Inside a pool cleaner's sealed box, a battery pack lies loose under a steel plate. Fill the gap so that the pack neither rattles nor shifts when the cleaner is dropped or turned over.

With the pack's centre as datum, its top is flat over 68 mm in x and 92 mm in y; beyond that it rounds off. The plate is level, 2 mm above it, and is screwed to four bosses of 6.2 mm at x ±38, y ±35. Ribs on the box's floor, 12 mm high, stand round the pack and leave it up to 0.5 mm of play on each side. The pack weighs 290 g; allow for 5 g of shock, about 14 N. Cell wrapping must not be cut or pressed at an edge. Height varies by a few tenths between packs. It is dry in there. 200,000 a year.

The gap varies from pack to pack, so the filler must be soft: foam, 3 mm thick, squeezed to 2 mm. A few tenths more or less still leave it under pressure.

At 58 × 86 mm it has about 50 cm². Even a soft grade that answers with 5 kPa presses the pack down with 25 N, against 14 N of shock. Sideways, the ribs stop it only after up to 0.5 mm, so friction must hold it before that. With 25 N and a friction of 0.3, the box's floor holds only 7.5 N. So the foam must be a grade that answers with at least 10 kPa at 2 mm: it presses with 50 N, and the floor then holds 15 N. Spread over that area, even 50 N can't dent a cell.

The outline stays on the pack's flat top, 5 mm inside its ends and 3 mm inside where it rounds off, so no edge of the wrapping is loaded. It passes the bosses with 5.9 mm to spare. The corners have a 4 mm radius, so they don't peel.

A plain blank is cut from self-adhesive sheet on a steel-rule die. It is stuck to the plate beforehand, so the two go in as one piece.

CAD program (build123d, mm):

```python
"""Battery pad, drawn unsqueezed. x and y run from the pack's centre; z = 0 is the pad's lower face, which lies on the pack."""

import math
from build123d import *

DRAFT = 1.0
PAD_T = 3
PAD = (-29, 29, -43, 43, 4)


def mitres(points, closed=True):
    """For each corner, the step that moves both of its sides 1 mm to their left."""
    steps, n = [], len(points)
    for k, p in enumerate(points):
        pairs = [(points[k - 1], p)] * (closed or k > 0) + [(p, points[(k + 1) % n])] * (closed or k < n - 1)
        left = [Vector(a[1] - b[1], b[0] - a[0]).normalized() for a, b in pairs]
        steps.append((left[0] + left[-1]) / (1 + left[0].dot(left[-1])))
    return steps


def anticlockwise(points):
    return points if sum(a[0] * b[1] - b[0] * a[1] for a, b in zip(points, points[1:] + points[:1])) > 0 else points[::-1]


def oblong(x0, x1, y0, y1, r=0):
    return [(x0, y0, r), (x1, y0, r), (x1, y1, r), (x0, y1, r)]


def outline(corners, z=0.0, inset=0.0):
    """A closed wire of lines and arcs from corners (x, y, radius), moved inward by inset."""
    corners = anticlockwise(list(corners))
    spots = [Vector(c[0], c[1], z) + step * inset for c, step in zip(corners, mitres(corners))]
    bends = []
    for k, p in enumerate(spots):
        a, b = (spots[k - 1] - p).normalized(), (spots[(k + 1) % len(spots)] - p).normalized()
        half = math.radians(a.get_angle(b)) / 2
        if corners[k][2]:
            r = max(corners[k][2] - math.copysign(1, b.cross(a).Z) * inset, 0.3)
            bends.append([p + a * r / math.tan(half), p + (a + b).normalized() * (r / math.sin(half) - r), p + b * r / math.tan(half)])
        else:
            bends.append([p])
    edges = []
    for bend, following in zip(bends, bends[1:] + bends[:1]):
        edges += [Edge.make_three_point_arc(*bend)] if len(bend) > 1 else []
        edges.append(Edge.make_line(bend[-1], following[0]))
    return Wire(edges)


def prism(corners, z0, z1, draft=DRAFT, inset=0.0):
    """The outline at z0, carried to z1, where it is smaller by its draft."""
    ends = [outline(corners, z0, inset), outline(corners, z1, inset + abs(z1 - z0) * math.tan(math.radians(draft)))]
    return Solid.make_loft(ends, ruled=True) if draft else Solid.extrude(Face(ends[0]), (0, 0, z1 - z0))


with BuildPart() as pad:
    add(prism(oblong(*PAD), 0, PAD_T, 0))

result = pad.part
```
